Sixty a year are needed of a post that holds a servo's mounting plate above the steel head of a vertical ram, leaving room for a belt drive between them. Three posts stand on the head, at (38, 80), (38, -80) and (-90, -56) mm from the motor's axis, and the plate's underside lies 98 mm above the head. The plate is held by an M10 screw through a 14 mm hole at each post and slides up to 2 mm any way to tension the belt, which pulls with up to 1.3 kN; each post must stay within 45 mm of its own axis to clear the belt.

This is a length of 25.4 mm round S235 bar, sawn to 98 mm and tapped M10 at one end, 18 mm deep. The plain end is welded to the head.

Taken as three simple cantilevers, each post sees 430 N at 98 mm. That is 26 MPa at the weld and about 0.03 mm of movement, so the belt keeps its tension.

The diameter also gives the plate somewhere to sit. With the 14 mm hole pushed 2 mm to one side, a ring at least 3.7 mm wide still bears on the post's end. The three posts must be equal in length or the motor leans, so they are cut against one stop.

The model, in CadQuery:

```python
"""Motor pillar."""

import cadquery as cq

PITCH = {3: 0.5, 4: 0.7, 5: 0.8, 6: 1, 8: 1.25, 10: 1.5, 12: 1.75, 16: 2, 20: 2.5}
TAP_DRILL = {4: 3.3, 5: 4.2, 6: 5, 8: 6.8, 10: 8.5, 12: 10.2, 16: 14, 20: 17.5}
PILLAR_D = 25.4
PILLAR_L = 98


def blind_threads(body, size, depth):
    """Tapped blind holes, drilled three pitches deeper than the thread."""
    return (
        body
        .faces(">Z").workplane().hole(size, depth)
        .faces(">Z").workplane().hole(TAP_DRILL[size], depth + 3 * PITCH[size])
    )


pillar = cq.Workplane("XY").circle(PILLAR_D / 2).extrude(PILLAR_L)
pillar = blind_threads(pillar, 10, 18)

result = pillar
```
